Design the link between shoulder and elbow of a 180 kg palletizing robot, 400 a year. Datum: the shoulder axis at x = y = 0. The elbow axis is at x = 1,350, and z runs along both axes.

The link sits on two reducer outputs that face +z. The shoulder's is at z = 165: 260 mm register, eighteen M16 on a 200 circle, 17,000 N m peak. The elbow's is at z = 150: 205 mm register, fifteen M16 on a 160 circle, 12,000 N m.

A counterbalance eye, 66 wide with its spacers, pulls on a 40 mm pin at (20, 205), z = 266, with 35 kN in work, 51 kN on a fast stroke at 55 °C, and 74 kN when its safety disc bursts. End buffers meet the link 230 mm from the shoulder axis at −133° (z 112 to 156, 167 kN), and 192 mm beyond the elbow (z 86 to 146). To zero the joints, 5 mm gauge pins drop into V notches on the link: 244 mm from the shoulder axis at −133° (z = 95), and 202 mm beyond the elbow (z = 96).

A 55 mm cable conduit arrives at the shoulder and another leaves at the elbow. An earth wire ends on an M6 screw at the shoulder. A 50 mm hose runs along the outer side. Dust, 55 °C.

Two joints, a pin fork, two stop noses and a cable way in one stiff piece call for a casting. At 400 a year that means sand, and ductile iron takes the blows of the buffers.

Between the joints the link is a closed box, about 248 × 205 mm at the waist with 13 mm walls. The drive's full 17,000 N m gives only about 25 MPa there. The blow of the shoulder buffer, 167 kN at 230 mm, adds 38,400 N m and brings it to about 80 MPa at most, a third of the iron's yield, so the wall serves stiffness. The core leaves a passage for the cables, which enter and leave through open recesses at both ends. Sloping posts in the recesses seat the conduit clamps.

The sides lean 2° both ways from a parting at z = 192. Both joint faces look the same way, so one clamping on the mill cuts them parallel. The floors are faced to 31 mm under the M16 heads.

The fork's gap is 68 mm, 1 mm free on each side of the eye's spacers. The noses are cast on and reach down to z = 95 and 96. That covers the whole shoulder buffer and 50 of the elbow buffer's 60 mm. Two pads on the outer side take hose clamps.

The model, in build123d:

```python
"""Link arm."""

import math
from bisect import bisect
from collections import namedtuple
from functools import cache
from itertools import accumulate
from build123d import *

Holes = namedtuple("Holes", "on at d deep")
Bolts = namedtuple("Bolts", "m count circle length")
Key = namedtuple("Key", "width proud deep")
Motor = namedtuple("Motor", "side length spigot bolts shaft shaft_length key end_screw plug")
Reducer = namedtuple("Reducer", "d body flange tail out hub race pins case_bolts out_bolts tube sun stack wall motor ratio")
CENTRE = [(0, 0)]
PITCH = {3: 0.5, 4: 0.7, 5: 0.8, 6: 1, 8: 1.25, 10: 1.5, 12: 1.75, 14: 1.5, 16: 2, 18: 1.5, 20: 2.5, 24: 3, 25: 1.5, 36: 2}
CLEAR = {3: 3.4, 4: 4.5, 5: 5.5, 6: 6.6, 8: 9, 10: 11, 12: 13.5, 16: 17.5, 20: 22, 24: 26}
HEAD = {3: 5.5, 4: 7, 5: 8.5, 6: 10, 8: 13, 10: 16, 12: 18, 16: 24}


def polar(r, angle, about=(0, 0)):
    return (about[0] + r * math.cos(math.radians(angle)), about[1] + r * math.sin(math.radians(angle)))


def circle_of(bolts):
    return [polar(bolts.circle / 2, (k + 0.5) * 360 / bolts.count) for k in range(bolts.count)]


def corners(w, h, about=(0, 0)):
    return [(about[0] + i * w / 2, about[1] + j * h / 2) for i, j in ((1, 1), (-1, 1), (-1, -1), (1, -1))]


def pair(span, about=(0, 0)):
    return [(about[0] - span / 2, about[1]), (about[0] + span / 2, about[1])]


def face_at(origin, out, along=(1, 0, 0)):
    return Plane(origin, x_dir=along, z_dir=out)


def back_of(plane, depth=0):
    """The face that lies so far behind a face, and looks the other way."""
    return face_at(plane.offset(-depth).origin, -plane.z_dir, plane.x_dir)


SHOULDER = (350, 675)
LINK_LENGTH = 1350
WRIST_AXIS = (1220, -60)
MAIN_MOTOR = Motor(190, 300, 180, Bolts(12, 4, 215, 35), 32, 58, Key(10, 3, 3.3), Bolts(12, 1, 0, 50), 23)
A1 = Reducer(480, 400, 75, 34, 115, 310, 22, 60, Bolts(16, 20, 440, 100), Bolts(16, 18, 260, 70), 80, 55, 103, 31, MAIN_MOTOR, 66)
A2 = Reducer(395, 340, 30, 70, 80, 260, 20, 52, Bolts(12, 24, 368, 50), Bolts(16, 18, 200, 55), 0, 20, 155, 31, MAIN_MOTOR, 265)
A3 = Reducer(325, 275, 26, 58, 70, 205, 17, 46, Bolts(12, 20, 300, 50), Bolts(16, 15, 160, 55), 0, 20, 150, 31, MAIN_MOTOR, 250)
STOCK, TOOLING_D = 4, 9  # machining stock on castings, and the holes that hold them down
DRAFT = 2
LEAN = math.tan(math.radians(DRAFT))
PILOT = 5
LEAD_IN = 0.8
LIFTING_M, LIFTING_DEEP = 16, 28  # the thread for the lifting eye
Buffer = namedtuple("Buffer", "wide long high plate m span")
Stop = namedtuple("Stop", "r half nose tip buffer horn back top faced")
MAIN_BUFFER, WRIST_BUFFER = Buffer(52, 60, 56, 6, 6, 36), Buffer(36, 40, 32, 4, 5, 20)
CRUSH_BUFFER = Buffer(44, 44, 56, 6, 8, 0)
A2_STOP = Stop(230, 9, (202, 260), 95, CRUSH_BUFFER, [(180, 0), (264, 0, 8), (252, 42, 40), (178, 94, 8), (150, 70)], -20, 158, 408)
A3_STOP = Stop(192, 10, (167, 220), 96, MAIN_BUFFER, [(140, 0), (224, 0, 6), (212, 36, 30), (144, 76, 8), (118, 52)], 14, 148, 336)
A5_STOP = Stop(134, 10, (118, 154), 15, WRIST_BUFFER, [(100, 0), (157, 0, 4), (150, 26, 20), (104, 56, 6), (82, 38)], -40, 56, 230)


def lifting_threads(*faces, at=CENTRE):
    return [Holes(on, at, LIFTING_M, LIFTING_DEEP) for on in faces]


CLAMP_W = 86
CLAMP_LONG = 30
CLAMP_SPAN = 66


def clamp_screws(on):
    return Holes(on, pair(CLAMP_SPAN), 6, 13)


EARTH_FACED = 26
A2_SEAT = face_at((*SHOULDER, 85), (0, 0, 1))
A2_NOSE_ANGLE = -133
LINK_MID, LINK_FLOOR, ELBOW_FLOOR = 192, 198, 183
A2_NOSE_TOP, A3_NOSE_TOP = 232, 258
LINK_LOW = face_at((0, 0, A2_SEAT.origin.Z + A2.out), (0, 0, -1))
A3_SEAT = face_at((0, 0, 80), (0, 0, 1))
LINK_HIGH = face_at((LINK_LENGTH, 0, A3_SEAT.origin.Z + A3.out), (0, 0, -1))
ROD_PIN, EAR_GAP = (20, 205), (232, 300)
EAR = face_at((*ROD_PIN, 328), (0, 0, 1))
ROD_PIN_BORE = Holes(EAR, CENTRE, 40, 164)
LINK_TOOLING = Holes(Plane.XY.offset(LINK_FLOOR), [polar(56, a) for a in (0, 45, 135, 180, 225, 315)] + [polar(36, a, (LINK_LENGTH, 0)) for a in (-70, -32, 32, 70)], TOOLING_D, 50)
ROD_PIN_SCREWS = Holes(EAR, [polar(30, a) for a in (0, 120, 240)], 6, 14)
SHOULDER_LEAN, ELBOW_LEAN = 30, 60  # the conduits leave the two recesses at these angles to the link, from clamps on cast posts
SHOULDER_CLAMP = Plane(Pos(10, -28, 222) * Rot(0, SHOULDER_LEAN, 0) * Rot(0, 0, -90))
ELBOW_CLAMP = Plane(Pos(LINK_LENGTH - 28, 0, 272) * Rot(0, -ELBOW_LEAN, 0) * Rot(0, 0, -90))
SHOULDER_POST = [(LINK_FLOOR - 5, 34, 94, 10), (232, 28, 88, 6)], tuple(SHOULDER_CLAMP.origin)[:2]
ELBOW_POST = [(ELBOW_FLOOR - 5, 42, 96, 10), (288, 34, 88, 6)], (ELBOW_CLAMP.origin.X + 7, 0)
LINK_EARTH = Holes(Plane.XY.offset(LINK_FLOOR - 2), [(0, 60)], 6, 14)
LINK_HOSE_CLAMPS = [face_at((x, -20, 374), (0, 0, 1), (0, -1, 0)) for x in (440, 620)]
LINK_EYE, = lifting_threads(face_at((LINK_LENGTH + A3_STOP.nose[1] - 40 * LEAN, 0, LINK_MID + 40), (1, 0, LEAN), (0, 1, 0)))
CORE_HOLE, CORE_PLUG_D = Holes(face_at((920, 0, 158), (0, 0, -1)), CENTRE, 32, 14), 42
ROOT_RIB = [(-190, LINK_FLOOR), (-190, LINK_FLOOR + 6), (-20, 236, 170), (76, 340), (140, 340), (140, LINK_FLOOR)]  # the side wall runs out along the rim
LINK_SKIN = [(-185, -203, 203, 167, 335, 5), (60, -203, 204, 167, 352, 5), (150, -194, 192, 166, 362, 5), (250, -181, 174, 164, 368, 5), (400, -160, 152, 162, 372, 5),
             (600, -138, 132, 160, 372, 5), (850, -126, 122, 157, 362, 5), (1080, -134, 130, 154, 336, 5), (1230, -153, 153, 152, 306, 5), (1515, -165, 165, 152, 280, 5)]
LINK_ROOM = [(40, -178, 130, 203, 332, 4), (150, -174, 160, 203, 345, 4), (250, -166, 158, 184, 354, 4.5), (400, -147, 139, 175, 359, 4.5), (600, -125, 119, 173, 359, 4.5),
             (850, -113, 109, 170, 349, 4.5), (1080, -118, 114, 169, 322, 4.5), (1190, -130, 130, 180, 298, 4.5), (1290, -134, 134, 185, 274, 4.5)]
TOOL_FLANGE_D = 160
NOTCH_DEEP = 2.5
NOTCHES = {"A1": face_at((-A1.d / 2, 0, 17), (-1, 0, 0), (0, 0, 1)), "A2": face_at((*polar(244, A2_NOSE_ANGLE), A2_STOP.tip), (0, 0, -1), polar(1, A2_NOSE_ANGLE)),
           "A3": face_at((LINK_LENGTH + 202, 0, A3_STOP.tip), (0, 0, -1)), "A5": face_at((*polar(141, 180, WRIST_AXIS), A5_STOP.tip), (0, 0, -1)),
           "A6": face_at((TOOL_FLANGE_D / 2, 0, 8), (1, 0, 0), (0, 0, 1))}
NOTCH_LONG = {"A1": 46, "A2": 90, "A3": 82, "A5": 56, "A6": 40}
NOSE_MARGIN = 14


def disc(d, z0, z1, at=CENTRE, on=Plane.XY, mode=Mode.ADD):
    with Locations(on.offset(z0)), Locations(*at):
        Cylinder(d / 2, z1 - z0, align=(Align.CENTER, Align.CENTER, Align.MIN), mode=mode)


def bore(d, z0, z1, at=CENTRE, on=Plane.XY):
    disc(d, z0, z1, at, on, Mode.SUBTRACT)


def block(w, h, z0, z1, at=CENTRE, on=Plane.XY, r=0, mode=Mode.ADD):
    with BuildSketch(on.offset(z0), mode=Mode.PRIVATE) as plan, Locations(*at):
        RectangleRounded(w, h, r) if r else Rectangle(w, h)
    extrude(plan.sketch, z1 - z0, dir=on.z_dir, mode=mode)


def outline(points, on=Plane.XY):
    """A sketch through corners (x, y) or (x, y, radius)."""
    with BuildSketch(on, mode=Mode.PRIVATE) as shape:
        with BuildLine():
            Polyline(*[p[:2] for p in points], close=True)
        make_face()
        for x, y, r in (p for p in points if len(p) > 2):
            fillet(shape.vertices().sort_by_distance((x, y, 0))[0], r)
    return shape.sketch


def plate(points, z0, z1, on=Plane.XY, mode=Mode.ADD):
    extrude(outline(points, on.offset(z0)), z1 - z0, dir=on.z_dir, mode=mode)


def turned(profile, at=CENTRE, on=Plane.XY, mode=Mode.ADD):
    """A body of revolution from corners (radius, z) or (radius, z, fillet)."""
    with BuildPart(mode=Mode.PRIVATE) as one:
        revolve(outline(profile, Plane.XZ), Axis.Z)
    with Locations(on), Locations(*at):
        add(one.part, mode=mode)


def tapered(levels, on=Plane.XY, at=(0, 0), mode=Mode.ADD):
    """A drafted body through rounded rectangles (z, width, height, radius)."""
    loft([outline([(*p, r) for p in corners(w, h, at)], on.offset(z)) for z, w, h, r in levels], ruled=True, mode=mode)


def drafted(points, z0, z1, on, mode=Mode.ADD):
    """A pad whose plan runs anticlockwise in the parting, on, with draft both ways."""
    for z in (z0, z1):
        extrude(outline(points, on), z - on.origin.Z, dir=(0, 0, 1), taper=DRAFT, mode=mode)


def mirrored(half):
    return [(x, -y, *r) for x, y, *r in half] + half[::-1]


def nose(stop, on, top):
    slope = math.tan(math.radians(stop.half))
    drafted(mirrored([(u, u * slope, r) for u, r in zip(stop.nose, (6, stop.buffer.wide / 3))]), stop.tip - STOCK, top, on)


def drill_depth(holes):
    return holes.deep + 2 * PITCH[holes.d]


def tapped(holes):
    """Blind threads, with the tap drill's run-out and point."""
    r, end = (holes.d - PITCH[holes.d]) / 2, drill_depth(holes)
    turned([(0, 0), (holes.d / 2, 0), (holes.d / 2, -holes.deep), (r, -holes.deep), (r, -end), (0, -end - r * math.tan(math.radians(20)))], holes.at, holes.on, Mode.SUBTRACT)


def drilled(holes):
    bore(holes.d, -holes.deep, 0, holes.at, holes.on)


def cleared(holes):
    drilled(holes._replace(d=CLEAR[holes.d]))


def spot_faced(holes, d, high=STOCK + 4):
    bore(d, 0, high, holes.at, holes.on)


def seat(holes):
    """A bore that locates, with its lead-in."""
    r = holes.d / 2
    turned([(0, 0), (r + LEAD_IN, 0), (r, -LEAD_IN), (r, -holes.deep), (0, -holes.deep)], holes.at, holes.on, Mode.SUBTRACT)


def notch(axis):
    on = NOTCHES[axis]
    plate([(0, -NOTCH_DEEP), (NOTCH_DEEP + 1, 1), (-NOTCH_DEEP - 1, 1)], -NOTCH_LONG[axis] / 2, NOTCH_LONG[axis] / 2, face_at(on.origin, on.x_dir, on.y_dir), Mode.SUBTRACT)


def nose_cuts(axis):
    bore(NOTCH_LONG[axis] + NOSE_MARGIN, 0, STOCK + 1, on=NOTCHES[axis])
    notch(axis)


def section(x, y0, y1, z0, z1, n, mid, slope):
    """The outline across x: y0 to y1 wide at z = mid, z0 to z1 high; n is 2 for an ellipse, 6 for nearly square. Both halves lean in by slope."""
    y, half, edges = (y0 + y1) / 2, (y1 - y0) / 2, []
    for high in (z1 - mid, z0 - mid):
        lean = slope * abs(high)
        turns = [k * math.pi / 400 for k in range(401)]
        rise = [abs(math.sin(t)) ** (2 / n) if 0 < k < 400 else 0 for k, t in enumerate(turns)]
        fine = [(x, y + (half - lean * r) * math.copysign(abs(math.cos(t)) ** (2 / n), math.cos(t)), mid + high * r) for t, r in zip(turns, rise)]
        run = [0, *accumulate(math.dist(a, b) for a, b in zip(fine, fine[1:]))]
        spots = [(bisect(run, s) - 1, s) for s in (run[-1] * k / 12 for k in range(1, 12))]
        points = [fine[0], *(tuple(a + (b - a) * (s - run[i]) / (run[i + 1] - run[i]) for a, b in zip(fine[i], fine[i + 1])) for i, s in spots), fine[-1]]
        ways = [Vector(0, -lean, way * high).normalized() * (run[-1] / 12) for way in (1, -1)]
        edges.append(Edge.make_spline([Vector(p) for p in points], ways, parameters=list(range(13)), scale=False))
    return Wire(edges)


def even(rows, count):
    """Rows at even steps, on curves that pass through the given ones and never overshoot them."""
    steps = [math.hypot(b[0] - a[0], max(abs(v - u) for u, v in zip(a[1:5], b[1:5]))) for a, b in zip(rows, rows[1:])]
    rates = [[(v - u) / h for u, v in zip(a, b)] for a, b, h in zip(rows, rows[1:], steps)]
    slopes = [rates[0], *([2 * p * q / (p + q) if p * q > 0 else 0 for p, q in zip(a, b)] for a, b in zip(rates, rates[1:])), rates[-1]]
    for i in range(count):
        s, k = i * sum(steps) / (count - 1), 0
        while k < len(steps) - 1 and s > steps[k]:
            s, k = s - steps[k], k + 1
        t, h = s / steps[k], steps[k]
        yield [(1 + 2 * t) * (1 - t) ** 2 * a + t * (1 - t) ** 2 * h * p + t * t * (3 - 2 * t) * b + t * t * (t - 1) * h * q for a, b, p, q in zip(rows[k], rows[k + 1], slopes[k], slopes[k + 1])]


def barrel_end(row, depth, mid):
    """Rows that close an end round an axis along z."""
    x, y0, y1, z0, z1, n = row
    y = (y0 + y1) / 2
    shares = [(f, 1 - (1 - f) ** 4 * 1.3) for f in (0.12, 0.2, 0.3, 0.4, 0.5, 0.6, 0.7, 0.8, 0.87, 0.93, 0.97, 0.99, 1)]
    return [(x + depth * (1 - math.sqrt(1 - f * f)), y + (y0 - y) * f, y + (y1 - y) * f, mid + (z0 - mid) * g, mid + (z1 - mid) * g, n) for f, g in shares]


def sculpted(rows, mid=None, start=0, end=0, draft=2, on=Plane.XY, mode=Mode.ADD):
    """A smooth body along x through rows (x, y0, y1, z0, z1, n), parted at z = mid; start and end close it as a barrel of that radius."""
    rows = (barrel_end(rows[0], start, mid) if start else rows[:1]) + rows[1:-1] + (barrel_end(rows[-1], -end, mid)[::-1] if end else rows[-1:])
    wires = [on * section(*r, (r[3] + r[4]) / 2 if mid is None else mid, math.tan(math.radians(draft))) for r in even(rows, 44 if start and end else 32 if start or end else 18)]
    add(Solid.make_loft(wires), mode=mode)


def output_bore(unit, on):
    return Holes(on.offset(PILOT), CENTRE, unit.hub, PILOT)


def output_screws(unit, on):
    grip = unit.out_bolts.length - max(1.5 * unit.out_bolts.m, 14)
    return Holes(back_of(on, grip), circle_of(unit.out_bolts), unit.out_bolts.m, grip)


def output_faced(unit):
    return unit.hub + (90 if unit.tube else 50)


def output_cuts(unit, on):
    spot_faced(output_bore(unit, on), output_faced(unit))
    seat(output_bore(unit, on))
    cleared(output_screws(unit, on))
    spot_faced(output_screws(unit, on), HEAD[unit.out_bolts.m] + 2)


def relief(unit):
    return unit.out_bolts.circle - 44


def relieved(unit, on):
    """The middle of a joint face is cast hollow."""
    turned([(0, -5), (relief(unit) / 2 - 2, -5, 3), (relief(unit) / 2, 12), (0, 12)], on=on, mode=Mode.SUBTRACT)


def clamp_pad(on, deep, mode=Mode.ADD, stock=STOCK):
    """A raised seat for a clamp, with its machining stock."""
    tapered([(-deep, CLAMP_W + 4 + deep / 3, CLAMP_LONG + 4 + deep / 3, 10), (stock, CLAMP_W + 2, CLAMP_LONG + 2, 6)], on, mode=mode)


def clamp_post(on, levels, at, mode=Mode.ADD):
    """A drafted post whose top slopes as the clamp's seat."""
    with BuildPart(mode=Mode.PRIVATE) as post:
        tapered(levels, at=at)
        split(bisect_by=on, keep=Keep.BOTTOM)
    add(post.part, mode=mode)


def clamp_cuts(on):
    with BuildSketch(on, mode=Mode.PRIVATE) as lane:
        SlotCenterToCenter(CLAMP_W, 40)
    extrude(lane.sketch, STOCK + 2, dir=on.z_dir, mode=Mode.SUBTRACT)
    tapped(clamp_screws(on))


WORK_ROOM = (4000, 4000, 4000)


@cache
def link_outside():
    with BuildPart() as link:
        sculpted(LINK_SKIN, LINK_MID, start=190, end=165)
        arch = [(-260, -260), (20, -260), (60, -190, 60), (134, -90, 120), (128, 70, 110), (40, 150, 60), (0, 260), (-260, 260)]
        with BuildPart(mode=Mode.SUBTRACT):
            loft([outline(arch, Plane.XY.offset(LINK_FLOOR)), outline(arch, Plane((10, 0, 390)))], ruled=True)
            with BuildPart(mode=Mode.SUBTRACT):
                plate(ROOT_RIB, 60, 270, Plane.XZ)
                turned([(0, LINK_FLOOR - 1), (160, LINK_FLOOR - 1, 24), (168, 400), (0, 400)], mode=Mode.SUBTRACT)
        lug = face_at((*ROD_PIN, 0), (0, 0, 1), (2, -1, 0))  # the ears for the counterbalance
        sculpted([(-60, -60, 60, 178, 334, 6), (90, -52, 66, 178, 340, 5), (170, -50, 70, 178, 342, 4.5), (260, -40, 60, 180, 330, 4)], LINK_MID, start=60, on=lug)
        low, high = Plane.XY.offset(LINK_MID).rotated((0, 0, A2_NOSE_ANGLE)), Plane((LINK_LENGTH, 0, LINK_MID))
        for stop, on, under, top in ((A2_STOP, low, 169, A2_NOSE_TOP), (A3_STOP, high, 160, A3_NOSE_TOP)):
            nose(stop, on, top)
            drafted(mirrored([(stop.nose[0] - 34, 66, 8), (stop.nose[1] - 14, 32, 8)]), under, top - 3, on)
        for unit, on in ((A2, LINK_LOW), (A3, LINK_HIGH)):
            turned([(0, -20), (unit.hub / 2 + 26, -20), (unit.hub / 2 + 18, PILOT + STOCK), (0, PILOT + STOCK)], on=on)
            relieved(unit, on)
        clamp_post(SHOULDER_CLAMP, *SHOULDER_POST)
        for on in LINK_HOSE_CLAMPS:
            clamp_pad(on, 16)
    return link.part


@cache
def link_core():
    with BuildPart() as core:
        sculpted(LINK_ROOM)
        turned([(0, ELBOW_FLOOR), (118, ELBOW_FLOOR, 14), (126, 350), (0, 350)], [(LINK_LENGTH, 0)])
        block(90, 56, 192, 228, [(LINK_LENGTH + 130, 0)], r=20)  # keeps the wall even behind the nose
        for on in LINK_HOSE_CLAMPS:
            clamp_pad(on, 24, Mode.SUBTRACT)
        clamp_post(ELBOW_CLAMP, *ELBOW_POST, Mode.SUBTRACT)
    return core.part


@cache
def ear_core():
    with BuildPart() as core:
        plate([(-70, 130), (60, 130), (170, 84), (206, 156), (108, 208, 12), (156, 290), (-70, 290)], *EAR_GAP)
    return core.part


with BuildPart() as link:
    add(link_outside())
    add([link_core(), ear_core()], mode=Mode.SUBTRACT)
    with BuildPart(mode=Mode.INTERSECT):  # what the cutters leave
        Box(*WORK_ROOM)
        output_cuts(A2, LINK_LOW)
        output_cuts(A3, LINK_HIGH)
        spot_faced(ROD_PIN_BORE, 84, 20)
        seat(ROD_PIN_BORE)
        tapped(ROD_PIN_SCREWS)
        tapped(LINK_EYE)
        nose_cuts("A2")
        nose_cuts("A3")
        spot_faced(CORE_HOLE, CORE_PLUG_D + 2)
        drilled(CORE_HOLE)
        drilled(LINK_TOOLING)
        spot_faced(LINK_EARTH, EARTH_FACED)
        tapped(LINK_EARTH)
        for on in (SHOULDER_CLAMP, ELBOW_CLAMP):
            tapped(clamp_screws(on))
        for on in LINK_HOSE_CLAMPS:
            clamp_cuts(on)

result = link.part
```
